- Spins freely in the rising water of an aquarium filter and throws it outward, so that heavy waste leaves the stream. It should be easy to see turning.
- Datum: the thrust face above it, 6 mm across, on a vertical axis.
- It runs on a fixed steel pin, 2.5 mm thick. The pin's head, 4.4 mm across, has its upper face 12.4 mm below the datum.
- Water comes up from a round mouth of 21.7 mm, level with the head, at up to 800 L/h (0.6 m/s).
- Four posts stand round it, their nearest faces 17.8 mm from the axis.
- No lubrication but the water, which carries grit. It can't be taken out for cleaning.
- 150,000 a year.

Running wet on steel without grease points to acetal, which slides well and takes up little water. It is injection moulded and can be coloured brightly.

The hub is 11.6 mm long, so it floats by 0.8 mm between the thrust face and the pin's head. Its bore is 2.8 mm at the top and widens to 3.0 mm at the foot; that loose fit lets fine grit wash through.

Five blades, 1.1 mm thick, are pitched at 40°. They reach 16 mm from the axis, which leaves 1.8 mm to the posts, and well beyond the 21.7 mm mouth, so they carry the jet outward. Their outer corners are rounded to 4 mm.

Each blade covers about 50° of the 72° it has. Seen along the axis they never overlap, so the mould opens straight, parted along the middle of the blades.

CAD program (FreeCAD, mm):

```python
"""Swirl rotor, Z up. The origin is the middle of the hub, 6.2 mm below the thrust face when the float is shared evenly."""

import math
import FreeCAD as App
import Part
from FreeCAD import Vector

DRAFT = 0.55
SKIRT_DRAFT = 1
PLAY = 0.15
SWIRL_R = 16
HUB_R = 3.5
HUB_H = 11.6
BLADES = 5
BLADE_PITCH = 40
BLADE_T = 1.1
PIN_R = 1.25


def lean(height, angle=DRAFT):
    """What a drafted wall leans over that height."""
    return height * math.tan(math.radians(angle))


X_AXIS, Z_AXIS = Vector(1, 0, 0), Vector(0, 0, 1)

outline = Part.makePolygon([
    Vector(2, -1.1, -HUB_H),
    Vector(SWIRL_R + 1, -8.2, -HUB_H),
    Vector(SWIRL_R + 1, 8.2, -HUB_H),
    Vector(2, 1.1, -HUB_H),
    Vector(2, -1.1, -HUB_H),
])
# Half a turn keeps the cylinder's seam off the blade tip
swirl = Part.makeCylinder(SWIRL_R, 2 * HUB_H, Vector(0, 0, -HUB_H)).rotated(Vector(), Z_AXIS, 180)
blade = Part.Face(outline).extrude(Vector(0, 0, 2 * HUB_H)).common(swirl)
corners = [
    e for e in blade.Edges
    if e.BoundBox.ZLength > HUB_H and e.CenterOfMass.x > SWIRL_R / 2
]
blade = blade.Solids[0].makeFillet(4, corners)
slab = Part.makeBox(
    3 * SWIRL_R, 2 * SWIRL_R, BLADE_T,
    Vector(-1.5 * SWIRL_R, -SWIRL_R, -BLADE_T / 2),
).rotated(Vector(), X_AXIS, -BLADE_PITCH)
blade = blade.common(slab)

end, bore = HUB_R - lean(HUB_H / 2, SKIRT_DRAFT), PIN_R + PLAY
bottom = Vector(0, 0, -HUB_H / 2)
rotor = Part.makeCone(end, HUB_R, HUB_H / 2, bottom)
rotor = rotor.fuse(Part.makeCone(HUB_R, end, HUB_H / 2))
rotor = rotor.cut(Part.makeCone(bore + lean(HUB_H), bore, HUB_H, bottom))
rotor = rotor.multiFuse([
    blade.rotated(Vector(), Z_AXIS, i * 360 / BLADES) for i in range(BLADES)
])

result = rotor.removeSplitter()
Part.show(result)
```
